This piece closes the air-intake end of a power module's case, above the circuit board that sticks out there. Measure x inward from the case's end, y from the centre line and z from the underside.

The board's top is at z = 6.6, and two M3 screws go down through it at x = 11, y = ±34; they can hold this piece too. The lid's underside is at z = 40 and its side flanges' inner faces at y = ±40.4. M3 screws come in through both flanges at x = 10, z = 34, and need threads here. Heat sinks begin at x = 17.

The fan draws 3.5 l/s through an annulus of 718 mm²; the grille must not be the narrower place. No opening may be more than 6 mm across its sides. It carries only its screws' tension, in dry indoor air. Make 20,000 a year.

Two screws need threads in thin sheet, so I choose steel: galvanised DX51D, 1 mm, stamped and folded. The zinc is already on the strip, so no plating follows.

Each side screw enters a collar raised 1.1 mm from the sheet. That gives 2.1 mm of thread, about four turns, where the flat sheet would give two.

The face has 44 square holes of 5 mm at 6.5 mm pitch. They open about 1,090 mm², half as much again as the fan's annulus, and the air passes at about 3.2 m/s.

The sides fold inward at y = ±40.3, 0.1 mm inside the lid's flanges. At the bottom of each a foot 8 mm wide turns in over the board, with a 3.4 mm hole for the board's own screw. The feet end at x = 15, 2 mm before the heat sinks.

CAD program (CadQuery, mm):

```python
"""Rear grille."""

import cadquery as cq

W = 85
H = 41
T, R = 1, 1  # sheet, inner bend radius
BEND = R + T
SIDE = W / 2
PLAY = 0.1
CORNER = 1
M3 = 3
M3_CLEAR = 3.4
COLLAR = 1.1  # height of an extruded, tapped hole
SIDE_SCREW_Z, SIDE_SCREWS = 34, [(10, -1), (10, 1), (175, 1)]  # x and wall
STANDOFF, STANDOFFS = 5, [(11, -34), (11, 34), (82.5, 34), (181, -34), (181, 34)]
LIP_Y = SIDE - T - PLAY
GRILLE_Y, GRILLE_Z, GRILLE_RIM = LIP_Y - T - PLAY, (8.5, H - T - PLAY), 4.5
MESH, MESH_PITCH, MESH_COUNT = 5, 6.5, (11, 4)
FOOT = 8  # its feet lie under the two rear board screws
PCB = 1.6
DECK = STANDOFF + PCB


def fold(plane, length):
    """A square bend about the plane's origin, in its first quadrant."""
    c = 0.5 ** 0.5
    return (
        cq.Workplane(plane)
        .moveTo(R, 0)
        .lineTo(BEND, 0)
        .threePointArc((BEND * c, BEND * c), (0, BEND))
        .lineTo(0, R)
        .threePointArc((R * c, R * c), (R, 0))
        .close()
        .extrude(length)
    )


(low, high), inner = GRILLE_Z, GRILLE_Y - BEND
(x, y), top, ankle = STANDOFFS[1], H - BEND - PLAY, DECK + BEND
heel, toe, tip = x - FOOT / 2, x + FOOT / 2, y - FOOT / 2
screw_x = SIDE_SCREWS[1][0]

# meshed panel
mesh = (
    cq.Workplane("YZ", origin=(0, 0, (low + high) / 2))
    .rarray(MESH_PITCH, MESH_PITCH, *MESH_COUNT)
    .rect(MESH, MESH)
    .extrude(T)
    .edges("|X")
    .fillet(CORNER / 2)
)
panel = (
    cq.Workplane("YZ")
    .polyline([(-inner, low), (inner, low), (inner, top), (inner - T, high), (T - inner, high), (-inner, top)])
    .close()
    .extrude(T)
    .cut(mesh)
)

# side wall, with a notch between the panel's bend and the foot
wall = (
    cq.Workplane("XZ", origin=(0, GRILLE_Y, 0))
    .polyline([
        (BEND, low), (GRILLE_RIM, low), (GRILLE_RIM, ankle + BEND), (heel, ankle + BEND),
        (heel, ankle), (toe, ankle), (toe, top), (BEND, top),
    ])
    .close()
    .extrude(T)
)
for corner_x, corner_z, radius in [
    (GRILLE_RIM, low, CORNER),
    (GRILLE_RIM, ankle + BEND, CORNER),
    (heel, ankle + BEND, CORNER),
    (toe, top, 2),
]:
    corner = cq.selectors.NearestToPointSelector((corner_x, GRILLE_Y - T / 2, corner_z))
    wall = wall.edges("|Y").edges(corner).fillet(radius)

foot = (
    cq.Workplane("XY", origin=(heel, tip, DECK))
    .rect(FOOT, inner - tip, centered=False)
    .extrude(T)
    .edges("|Z and <Y")
    .fillet(2)
)

# tapped collar on the sheet's inner face
collar = (
    cq.Workplane("XZ", origin=(screw_x, GRILLE_Y - T, SIDE_SCREW_Z))
    .circle((M3 + T) / 2)
    .extrude(COLLAR)
)
tapping = (
    cq.Workplane("XZ", origin=(screw_x, GRILLE_Y, SIDE_SCREW_Z))
    .circle(M3 / 2)
    .extrude(T + COLLAR)
)
board_hole = cq.Workplane("XY", origin=(x, y, DECK)).circle(M3_CLEAR / 2).extrude(T)

side = (
    wall
    .union(fold(cq.Plane((BEND, inner, low), (0, 1, 0), (0, 0, 1)), top - low))
    .union(fold(cq.Plane((heel, inner, ankle), (0, 0, -1), (1, 0, 0)), FOOT))
    .union(foot)
    .union(collar)
    .cut(tapping)
    .cut(board_hole)
)

result = panel.union(side).union(side.mirror("XZ"))
```
